Please design the column that carries a small robot arm and houses its first motor and wiring. Datum: the arm's axis at the mounting face, x to the rear, z up.

- Pad, 220 x 190 mm: M8 screws at x −45 and 105, y ±75; 6 mm dowels at x −45, y ±57.
- Top face at z 165: a motor flange with a 96 mm spigot, 4 deep, six M5 on a 122 mm circle from 30°, and a 4 mm dowel at x 61. The 60 mm square motor hangs to z 52.
- Two steel stop posts, 78 mm from the axis at ±23.5°, with 20 mm shanks pressed 38 deep. They must come out again. In a crash one takes 45 kN sideways, 7 mm above the top.
- An M32 conduit fitting through the top at x 109.
- A rear panel at x 135, 120 wide, z 3 to 163, with M4 screws at y ±55.7, z 9, 83 and 157, and one at y −55.7, z 23.

The arm tilts it with up to 120 N m. Indoors; 1,200 a year.

The column has to be hollow for the motor and wiring, yet solid where the posts sit. At 1,200 a year I cast it in a permanent die, in A356 heat treated to T6 so that the threads hold their screws' preload.

It lies on its side in the die, which parts on the middle plane, with 1° of draft. One sand core forms the room, which opens to the rear and under the flange. Walls are 9.5 mm, the floor 8 and the roof 10.

Each post gets a boss 34 mm across and 42 deep, joined to the side wall, which shares the blow with the roof. A 16 mm hole below the seat lets a drift push the post out and leaves a ledge for it to be pressed against. That takes about 20 kN, and the floor, 115 mm below the boss, leaves no room to swing a hammer: a short 5 t hydraulic cylinder, at most 39 mm thick to clear the side wall, pushes the drift in steps. It stands on a steel plate 95 mm wide, 100 long and 20 thick, which carries the push to the foot of the walls; on the bare 8 mm floor it would crack the casting.

The foot is 196.5 x 170 x 11 mm, with 21 mm spot faces for the M8 heads. The flange's seat, top, underside and rear face are machined from 1.5 mm of stock; the rest is painted.

The model, in CadQuery:

```python
"""Base."""

import math
import cadquery as cq

J1_RANGE = 132
PITCH = {3: 0.5, 4: 0.7, 5: 0.8, 6: 1}
CLEAR = {3: 3.4, 4: 4.5, 5: 5.5, 6: 6.6, 8: 9}
PRESS = 0.02  # how tight the flange's dowel sits; the stop posts, 20.04 mm thick, sit twice as tight
LEAD_IN = 0.5
STOCK, CAST_ROOT = 1.5, 1.8  # on cast faces that are machined; their inside corners
M4_DEPTH = 10
M5_DEPTH = 12
DRILL_PAST = 2.5  # a blind hole's drill below its thread
DOWEL_D = 4
DOWEL_SUNK = 5
DOWEL_TIGHT = DOWEL_D - PRESS
DOWEL_DRILL = 3.8
DOWEL_DEPTH = DOWEL_SUNK + 1
BASE_R, BASE_REAR, BASE_H, BASE_WALL, BASE_EDGE, BASE_DRAFT = 60.5, 135, 165, 9.5, 5, 1
BASE_FLOOR, BASE_ROOF = 8, 10
COLLAR_R, COLLAR_Z, COLLAR_CONE, COLLAR_EDGE = 66.5, 145, 8, 8
COLLAR_BLEND, COLLAR_FADE = 150, 1.5  # the radius with which the collar runs into each flank, and how far under the flank that arc ends
FOOT_W, FOOT_T, FOOT_FRONT, FOOT_CORNER, FOOT_ROOT, FOOT_EDGE = 170, 11, 61.5, 7, 3, 1.5
FOOT_PITCH, FOOT_X, FOOT_SPOT_D, FOOT_SPOT_Z = 150, -45, 21, 8.5
FOOT_DOWEL_D, FOOT_DOWEL_Y = 6, 57
FOOT_HOLES = [(FOOT_X + i * FOOT_PITCH, s * FOOT_PITCH / 2) for i in (0, 1) for s in (-1, 1)]
FOOT_DOWELS = [(FOOT_X, s * FOOT_DOWEL_Y) for s in (-1, 1)]
CONDUIT_X = 109
CONDUIT_HOLE = 33
SLEEVE_D = 17
STOP_GAP = 0.25
SHANK_D, POST_SUNK, DRIFT_D, POST_BOSS = 20, 38, 16, (34, 42)  # a post's seat, the hole under it for driving the post out, and its boss: across and deep
J1_POST_R = 78
CRUSH_ANGLE = 18
J1_SPIGOT_D = 96
J1_FLANGE_PCD = 122
FLANGE_SCREWS = 6
BOSS_D = 11
PANEL_SCREWS = [(s * 55.7, z) for s in (-1, 1) for z in (9, 83, 157)] + [(-55.7, 23)]  # the last one is the earth screw


def tan(angle):
    return math.tan(math.radians(angle))


def polar(r, angle):
    return r * math.cos(math.radians(angle)), r * math.sin(math.radians(angle))


def circle(pcd, count, start=0):
    """Places on a bolt circle."""
    return [polar(pcd / 2, start + 360 * k / count) for k in range(count)]


def post_angle(swing, radius):
    """How far from straight behind a joint the posts stand that stop a radial face after that swing."""
    return 180 - swing - STOP_GAP - math.degrees(math.asin(SLEEVE_D / 2 / radius))


J1_POSTS = [polar(J1_POST_R, s * post_angle(J1_RANGE + CRUSH_ANGLE, J1_POST_R)) for s in (-1, 1)]
J1_FLANGE_SCREWS, J1_DOWEL = circle(J1_FLANGE_PCD, FLANGE_SCREWS, 30), (J1_FLANGE_PCD / 2, 0)


def level(z):
    """A horizontal workplane at that height."""
    return cq.Workplane("XY", origin=(0, 0, z))


def turned(*profile):
    """A body of revolution about z through points (radius, z)."""
    return cq.Workplane("XZ").polyline(profile).close().revolve(360, (0, 0, 0), (0, 1, 0)).val()


def tapped(d, depth):
    """A blind thread below z = 0, with its tap drill's end."""
    core, end = (d - PITCH[d]) / 2, -depth - DRILL_PAST
    return turned((0, 0), (d / 2, 0), (d / 2, -depth), (core, -depth), (core, end), (0, end - core / tan(70)))


def seat(d, depth):
    """A bore below z = 0 with a lead-in."""
    return turned((0, 0), (d / 2 + LEAD_IN, 0), (d / 2, -LEAD_IN), (d / 2, -depth), (0, -depth))


def reamed(d, depth, drill):
    """A blind reamed hole below z = 0, with its drill's end."""
    core, end = drill / 2, -depth - 1
    return turned((0, 0), (d / 2, 0), (d / 2, -depth), (core, -depth), (core, end), (0, end - core / tan(70)))


def placed(tool, places):
    """The tool at each point on the stack of a workplane."""
    return places.eachpoint(lambda loc: tool.moved(loc), True)


def base_collar(top):
    """The band under the J1 flange: round in front, it fades into each flank."""
    reach, inner, low = COLLAR_R + COLLAR_BLEND, BASE_R - 5, COLLAR_Z - COLLAR_CONE
    fade = math.degrees(math.acos((BASE_R - COLLAR_FADE + COLLAR_BLEND) / reach))
    section = (
        cq.Sketch()
        .polygon([(inner, low), (BASE_R - 0.5, low), (COLLAR_R, COLLAR_Z), (COLLAR_R, top), (inner, top), (inner, low)])
        .vertices(cq.NearestToPointSelector((COLLAR_R, COLLAR_Z, 0)))
        .fillet(COLLAR_EDGE)
    )
    profile = cq.Workplane("XZ").placeSketch(section)
    collar = profile.revolve(180 + 2 * fade, (0, 0, 0), (0, 1, 0)).rotate((0, 0, 0), (0, 0, 1), 90 - fade)
    for s in (-1, 1):
        flank = profile.revolve(fade, (reach, 0, 0), (reach, s, 0))
        collar = collar.union(flank.rotate((0, 0, 0), (0, 0, 1), s * (90 - fade)))
    return collar.union(level(low).circle(BASE_R - 2).extrude(top - low))


def base_outside():
    """The base before it is cored, with the draft of a die which parts at y = 0."""
    rise, rear, half = tan(BASE_DRAFT), BASE_REAR + STOCK, FOOT_W / 2
    top = BASE_H + STOCK
    foot = (
        cq.Workplane("YZ", origin=(-2 * BASE_R, 0, 0))
        .polyline([(-half, 0), (half, 0), (half, FOOT_T - half * rise), (0, FOOT_T), (-half, FOOT_T - half * rise)])
        .close()
        .extrude(2 * BASE_R + BASE_REAR)
        .edges("|X").edges(">>Z[-2]").fillet(FOOT_EDGE)
    )
    box = (  # rear box
        cq.Workplane("YZ")
        .polyline([(-BASE_R, 0), (BASE_R, 0), (BASE_R, top), (0, top + BASE_R * rise), (-BASE_R, top)])
        .close()
        .extrude(BASE_REAR)
        .edges("|X").edges(">>Z[-2]").fillet(BASE_EDGE)
    )
    base = foot.union(box).union(cq.Workplane("XY").circle(BASE_R).extrude(COLLAR_Z))
    base = base.edges(
        cq.selectors.BoxSelector(
            (-BASE_R - 1, -BASE_R - 1, FOOT_T - 2), (BASE_REAR + 1, BASE_R + 1, FOOT_T + 1), boundingbox=True
        )
    ).fillet(FOOT_ROOT)
    base = base.union(base_collar(top + 3))

    # trim the foot to its plan
    height = FOOT_T + 2 * FOOT_ROOT
    plan = (
        cq.Workplane("XY")
        .polyline([(-FOOT_FRONT, 0), (half * rise - FOOT_FRONT, -half), (rear, -half),
                   (rear + half * rise, 0), (rear, half), (half * rise - FOOT_FRONT, half)])
        .close()
        .extrude(height)
        .edges("|Z").edges("<Y or >Y").fillet(FOOT_CORNER)
    )
    base = base.cut(cq.Workplane("XY").rect(5 * BASE_REAR, 2 * FOOT_W).extrude(height).cut(plan))
    return base.cut(level(BASE_H).rect(5 * BASE_REAR, 2 * FOOT_W).extrude(20))


def base_core(reach=5):
    """The room for the J1 motor and the wiring, open to the rear and under the flange."""
    half = BASE_R - BASE_WALL
    room = (
        level(BASE_FLOOR)
        .moveTo(0, -half)
        .lineTo(BASE_REAR + reach, -half)
        .lineTo(BASE_REAR + reach, half)
        .lineTo(0, half)
        .threePointArc((-half, 0), (0, -half))
        .close()
        .extrude(BASE_H - BASE_ROOF - BASE_FLOOR)
        .faces("<Z or >Z").edges("not >X").fillet(3)
    )

    # bosses for the stop posts, tied to the walls; each also takes a screw of the flange
    post_x = J1_POSTS[0][0]
    bosses = (
        level(BASE_H).pushPoints(J1_POSTS).circle(POST_BOSS[0] / 2).extrude(-POST_BOSS[1])
        .union(
            level(BASE_H)
            .pushPoints([(x, math.copysign(half, y)) for x, y in J1_POSTS])
            .rect(SHANK_D, POST_BOSS[0])
            .extrude(-POST_BOSS[1])
        )
        .union(
            level(BASE_H)
            .pushPoints([J1_FLANGE_SCREWS[0], J1_FLANGE_SCREWS[-1]])
            .circle(BOSS_D / 2)
            .extrude(-POST_BOSS[1])
        )
        .edges("|Z")
        .edges(cq.selectors.BoxSelector((0, -half, 0), (post_x + SHANK_D / 2 + 1, half, BASE_H)))
        .fillet(3)
    )
    room = room.cut(bosses)

    # where the bosses meet the roof and the walls
    roof, low = BASE_H - BASE_ROOF, BASE_H - POST_BOSS[1]
    roots = cq.selectors.BoxSelector((45, -half - 1, roof - 4), (90, half + 1, roof + 1), boundingbox=True)
    for y in (-half, half):
        roots = roots + cq.selectors.BoxSelector(
            (post_x - SHANK_D / 2 - 1, y - 0.5, low - 1), (post_x + SHANK_D / 2 + 1, y + 0.5, roof + 1), boundingbox=True
        )
    room = room.edges(roots).fillet(CAST_ROOT)

    room = room.union(level(BASE_H / 2).circle(J1_SPIGOT_D / 2 - STOCK).extrude(BASE_H / 2 + reach))
    return room.union(level(BASE_H / 2).pushPoints(J1_POSTS).circle(DRIFT_D / 2).extrude(BASE_H / 2 + reach))


base = base_outside().cut(base_core())

# foot
base = base.cut(level(FOOT_SPOT_Z).pushPoints(FOOT_HOLES).circle(FOOT_SPOT_D / 2).extrude(6))
base = base.cut(level(0).pushPoints(FOOT_HOLES).circle(CLEAR[8] / 2).extrude(FOOT_T))
base = base.cut(level(0).pushPoints(FOOT_DOWELS).circle(FOOT_DOWEL_D / 2).extrude(FOOT_T + 1))

# top
base = base.cut(placed(seat(J1_SPIGOT_D, BASE_ROOF + 1), level(BASE_H).pushPoints([(0, 0)])))
base = base.cut(level(BASE_H).center(CONDUIT_X, 0).circle(CONDUIT_HOLE / 2).extrude(-BASE_ROOF))
base = base.cut(placed(tapped(5, M5_DEPTH), level(BASE_H).pushPoints(J1_FLANGE_SCREWS)))
base = base.cut(placed(seat(SHANK_D, POST_SUNK), level(BASE_H).pushPoints(J1_POSTS)))
base = base.cut(placed(reamed(DOWEL_TIGHT, DOWEL_DEPTH, DOWEL_DRILL), level(BASE_H).pushPoints([J1_DOWEL])))

# rear face
base = base.cut(placed(tapped(4, M4_DEPTH), cq.Workplane("YZ", origin=(BASE_REAR, 0, 0)).pushPoints(PANEL_SCREWS)))

result = base
```
